A torch conduit, 38 mm in diameter, is laid from above into a U-shaped clamp plate on a robot's arm. What is missing is the piece that keeps it from jumping out.

From the conduit's axis:

- the clamp plate is 15 mm thick, 82 mm wide, and ends 28 mm above the axis;
- it has two 5.5 mm holes, 32 mm to either side and 20 mm above the axis;
- M5×25 screws come through it from the front, and the piece lies against its rear;
- the conduit may lift with 100 N as the arm moves;
- it must not cut the conduit's skin, and must come off when the torch cable is changed.

300 a year are needed.

A straight bar across the mouth of the U is enough, with an arc of the conduit's own 19 mm radius cut into its lower edge. The arc spreads the pressure, so no corner bears on the skin.

I cut the bar from 10 mm 6061-T6 plate by laser, 80 by 16 mm. Ten millimetres is what an M5×25 screw has left after the 15 mm clamp, so the thread is used fully and the screw ends flush. The bar is tapped itself, which saves loose nuts when the cable is changed.

Above the arc 9 mm of metal remain. A lift of 100 N over the 64 mm between the screws gives 1.6 N m, and with a modulus of 10 × 81/6 = 135 mm³ that is 12 MPa. The clearance in the clamp's holes lets the bar be pressed down on the conduit before the screws are tightened. It is tumbled and powder coated.

CAD program (OpenSCAD, mm):

```openscad
// Clamp keeper. Is pressed down on the conduit before its screws are tightened.
//
// The conduit's axis runs along z through CLAMP_AXIS, not through the origin; y points up,
// and the face at z = KEEPER_T lies against the clamp plate.

$fn = 96;

EPS = 0.01;
TORCH_CONDUIT_D = 38;
BLOCK_CORNER = 2;
KEEPER_T = 10;
CLAMP_AXIS = [-20, 134];
KEEPER = [80, 16];
KEEPER_Z = 154;
KEEPER_SCREWS = [for (x = [32, -32]) [CLAMP_AXIS[0] + x, KEEPER_Z]];
KEEPER_SCREW_D = 5;


// A rectangle with round corners.
module rounded(w, h, r) {
    offset(r = r)
        square([w - 2 * r, h - 2 * r], center = true);
}


// Cylinders along the z axis.
module rods(d, start, end, spots = [[0, 0]]) {
    for (spot = spots)
        translate([spot[0], spot[1], start])
            cylinder(d = d, h = end - start);
}


difference() {
    translate([CLAMP_AXIS[0], KEEPER_Z, 0])
        linear_extrude(KEEPER_T)
            rounded(KEEPER[0], KEEPER[1], BLOCK_CORNER);
    rods(TORCH_CONDUIT_D, -EPS, KEEPER_T + EPS, [CLAMP_AXIS]);
    rods(KEEPER_SCREW_D, -EPS, KEEPER_T + EPS, KEEPER_SCREWS);
}
```
